- Joins a spinning lidar to the top bar of a robot and sets the height of its scan.
- Datum: the bar's top face, under the lidar's axis. The bar is 40 wide, with corners R4 and an 8 mm slot along its middle for M5 nuts.
- Lidar base: 76 across and flat, with a pilot 9.6 wide and 2 high at its centre. Four M3 threads, 5 deep, lie 14 to each side along the bar and 26 to each side across it.
- It scans 30 above its base.
- A stop button nearby reaches 29 above the bar and must stay at least 10 below the scan.
- Knock: 100 N sideways on the lidar, whose top is 41 above its base.
- Indoors. Ten robots a year, one each.

Set straight on the bar, the lidar would scan only 1 mm above the stop button. A disc 13 mm high makes that 14 mm.

Two sets of screws have to pass each other. The disc goes on first, with two M5 screws 36 mm apart along the slot, sunk in 11 mm counterbores over a 3 mm seat. The lidar then covers them and is held from below by four M3 screws. Their holes lie 26 mm from the bar's middle, so even their 6.4 mm counterbores clear the bar by 2.8 mm and a screwdriver reaches them. There the seat is 6 mm, so an M3 x 10 enters the lidar by 4 of its 5 mm.

A knock at the lidar's top levers over the end of the bar's flat face, 16 mm from the slot's middle: 100 x 54 / 16 / 2 = 170 N on each M5.

The disc is 75 mm across, just inside the lidar, and has a 10 mm recess for the pilot. It is printed in PETG on its underside, with supports in the lower counterbores.

CAD program (build123d, mm):

```python
"""Lidar riser."""

from build123d import *

CLEAR = {2.5: 2.9, 3: 3.4, 4: 4.5, 5: 5.5, 6: 6.6, 8: 9}  # clearance holes, ISO 273 medium
LIDAR_HOLES, LIDAR_SEAT = (28, 52), 6
RISER_D, RISER_H, RISER_SCREWS, RISER_SEAT = 75, 13, 36, 3
UP = (Align.CENTER, Align.CENTER, Align.MIN)
X = Vector(1, 0, 0)
Z = Vector(0, 0, 1)

with BuildPart() as riser:
    Cylinder(RISER_D / 2, RISER_H, align=UP)
    chamfer(riser.edges().group_by(Axis.Z)[0], 0.4)
    with Locations((0, 0, RISER_H)), GridLocations(RISER_SCREWS, 0, 2, 1):
        CounterBoreHole(CLEAR[5] / 2, 5.5, RISER_H - RISER_SEAT)
    with Locations(Plane((0, 0, 0), x_dir=X, z_dir=-Z)), GridLocations(*LIDAR_HOLES, 2, 2):
        CounterBoreHole(CLEAR[3] / 2, 3.2, RISER_H - LIDAR_SEAT)
    with Locations((0, 0, RISER_H)):
        Hole(5, 2.5)  # takes the pilot under the lidar

result = riser.part
```
